Keeps a drone's propeller off walls and fingers. Datum: motor axis, at the top face of the arm below; sizes in mm.

- Sits between arm and motor on the motor's four M2 screws, 9 circle, middle 4.5 open. Screw length puts the motor's seat at z = 2. The motor's feet reach radius 6.9.
- Blade tips: radius 31.75, from z = 15.2 to 18.4. Other parts of the blades sweep from 13.7 to 20.4.
- The arm is 8 wide; three 0.9 wires lie on it. It leaves at 180° on front motors and at 90° or 270° on rear ones; one guard should fit all.
- Neighbours leave a radius of 36.3.
- A sideways push of 20 N at z = 16.5 must not bring it into the blades.
- 12,000 a year; light weight matters.

It has to bend and spring back, so I mould it in polycarbonate. The wall is 1 mm thick with its inside at radius 34.3 to 34.5, which leaves 2.6 mm to the tips for flexing. It widens upward, so it leaves the mould, and a 1.5 mm bead stiffens the rim at z = 21.5.

Three pairs of spokes carry it, open between for air. They are 4.8 mm deep, and taper from the hub outward, since bending is greatest at the root. Each pair joins at its root, and a rim 1 mm high round the motor's seat spreads the load over the 18 mm hub. The spokes lie 16° either side of 0°, 120° and 240°. Wires pass between pairs; on rear arms a spoke touches the arm.

I estimate that it stays off the blades to 20 N at a pair but only 10 N between pairs, so it falls short there. More spokes would add weight and block air.

The part in FreeCAD (millimetres):

```python
"""Guard."""

import math
import FreeCAD as App
import Part
from FreeCAD import Vector

M2_CLEAR = 2.2
MOTOR_PCD = 9
MOTOR_RELIEF = 4.5
GUARD_R, GUARD_FOOT_R, BEAD_T, BEAD_H = 36, 35.2, 1.5, 1.5
GUARD_WALL = 1
GUARD_TOP, GUARD_SKIRT, GUARD_HUB_R, GUARD_HUB_T = 21.5, 11.8, 9, 2
SEAT_R, HUB_RIM_H, CROTCH_R = 7.4, 3, 11  # the motor's seat, the rim round it, and the radius at which the spokes of a pair part
KNEE_R, KNEE_DROP, SPOKE_SPREAD, SPOKE_PAIRS = 23.5, 1.3, 16, 3
SPOKE_W, SPOKE_H, SPOKE_LAP = (2.8, 1.6), 4.8, 2  # wide at the axis and at the ring; deep; how far it runs up the ring's wall


def along(origin, angle, u, v=0):
    """The point u along and v across a line that leaves origin at angle."""
    c, s = math.cos(math.radians(angle)), math.sin(math.radians(angle))
    return origin[0] + u * c - v * s, origin[1] + u * s + v * c


MOTOR_HOLES = [along((0, 0), 45 + 90 * k, MOTOR_PCD / 2) for k in range(4)]


def guard_inside():
    """The bowl's upper face, from the axis to the rim. A low rim round the motor's seat spreads the spokes' load over the hub."""
    hub = [(0, GUARD_HUB_T), (SEAT_R, GUARD_HUB_T), (SEAT_R + 0.6, HUB_RIM_H), (GUARD_HUB_R + 0.1, HUB_RIM_H), (CROTCH_R - 0.1, SPOKE_H)]
    return [*hub, (KNEE_R - 0.5, SPOKE_H), (GUARD_FOOT_R - GUARD_WALL + 0.1, GUARD_SKIRT + SPOKE_LAP), (GUARD_R - BEAD_T, GUARD_TOP)]


def window_outline(half, in_pair, z, inset):
    """One opening, centred on +x between spokes at -half and half degrees, with its sides drawn in by inset."""
    root, tip = SPOKE_W
    lean = math.atan((root - tip) / 2 / GUARD_R)
    edge = half + math.degrees(lean)
    side = root / 2 * math.cos(lean) + inset  # from the axis to the line of the spoke's edge
    outer = GUARD_FOOT_R - GUARD_WALL + 0.2 - inset

    def on_edge(u, v):
        return Vector(*along((0, 0), edge, u, -v), z)

    def middle(centre, p, q, r):
        return centre + ((p - centre) + (q - centre)).normalize() * r

    def mirrored(p):
        return Vector(p.x, -p.y, p.z)

    # the corner at the ring
    r = 3.5 - inset
    u = math.sqrt((outer - r) ** 2 - (side + r) ** 2)
    centre = on_edge(u, side + r)
    c = on_edge(u, side)
    d = Vector(centre.x * outer / (outer - r), centre.y * outer / (outer - r), z)
    cd = middle(centre, c, d, r)

    # the corner at the hub
    if in_pair:
        r = 1.2 - inset
        inner = CROTCH_R * math.cos(math.radians(half)) + inset
        e = math.radians(edge)
        u = (inner + r - (side + r) * math.sin(e)) / math.cos(e)
        centre = on_edge(u, side + r)
        a = Vector(inner, centre.y, z)
    else:
        r = 3 - inset
        inner = GUARD_HUB_R + inset
        u = math.sqrt((inner + r) ** 2 - (side + r) ** 2)
        centre = on_edge(u, side + r)
        a = Vector(centre.x * inner / (inner + r), centre.y * inner / (inner + r), z)
    b = on_edge(u, side)
    ab = middle(centre, a, b, r)

    a2, ab2, b2, c2, cd2, d2 = [mirrored(p) for p in (a, ab, b, c, cd, d)]
    curves = [
        Part.Arc(a, ab, b),
        Part.LineSegment(b, c),
        Part.Arc(c, cd, d),
        Part.Arc(d, Vector(outer, 0, z), d2),
        Part.Arc(d2, cd2, c2),
        Part.LineSegment(c2, b2),
        Part.Arc(b2, ab2, a2),
        Part.LineSegment(a2, a) if in_pair else Part.Arc(a2, Vector(inner, 0, z), a),
    ]
    return Part.Wire([curve.toShape() for curve in curves])


def guard_windows():
    """The six openings between the spokes, wide at their lower end."""
    height, pitch = GUARD_SKIRT + 6, 360 / SPOKE_PAIRS
    inset = height * math.tan(math.radians(0.8))
    windows = []
    for half, in_pair, start in ((SPOKE_SPREAD, True, 0), (pitch / 2 - SPOKE_SPREAD, False, pitch / 2)):
        lower = window_outline(half, in_pair, -2, 0)
        upper = window_outline(half, in_pair, -2 + height, inset)
        window = Part.makeLoft([lower, upper], True, True)
        for k in range(SPOKE_PAIRS):
            windows.append(window.rotated(Vector(0, 0, 0), Vector(0, 0, 1), start + k * pitch))
    return windows


def guard_blank():
    """As moulded, before the sprue is drilled out of the hub. A bead stiffens the rim."""
    windows, ledge = guard_windows(), GUARD_TOP - BEAD_H
    outside = [(GUARD_R, GUARD_TOP), (GUARD_R - 0.1, ledge), (GUARD_R - BEAD_T + GUARD_WALL, ledge - 0.5), (GUARD_FOOT_R, GUARD_SKIRT), (GUARD_FOOT_R - GUARD_WALL - 0.1, GUARD_SKIRT),
               (KNEE_R + 1.2, 0.4), (KNEE_R + 0.5, -KNEE_DROP), (KNEE_R - 1.2, -KNEE_DROP), (KNEE_R - 2.4, 0), (0, 0)]
    points = [Vector(x, 0, z) for x, z in guard_inside() + outside]
    profile = Part.Face(Part.makePolygon(points + points[:1]))
    guard = profile.revolve(Vector(0, 0, 0), Vector(0, 0, 1), 360)
    for window in windows:
        guard = guard.cut(window)
    for x, y in MOTOR_HOLES:
        guard = guard.cut(Part.makeCylinder(M2_CLEAR / 2, 4 * GUARD_HUB_T, Vector(x, y, -2 * GUARD_HUB_T)))
    return guard


blank = guard_blank()
guard = blank.cut(Part.makeCylinder(MOTOR_RELIEF / 2, 4 * GUARD_HUB_T, Vector(0, 0, -2 * GUARD_HUB_T)))

result = guard.removeSplitter()
Part.show(result)
```
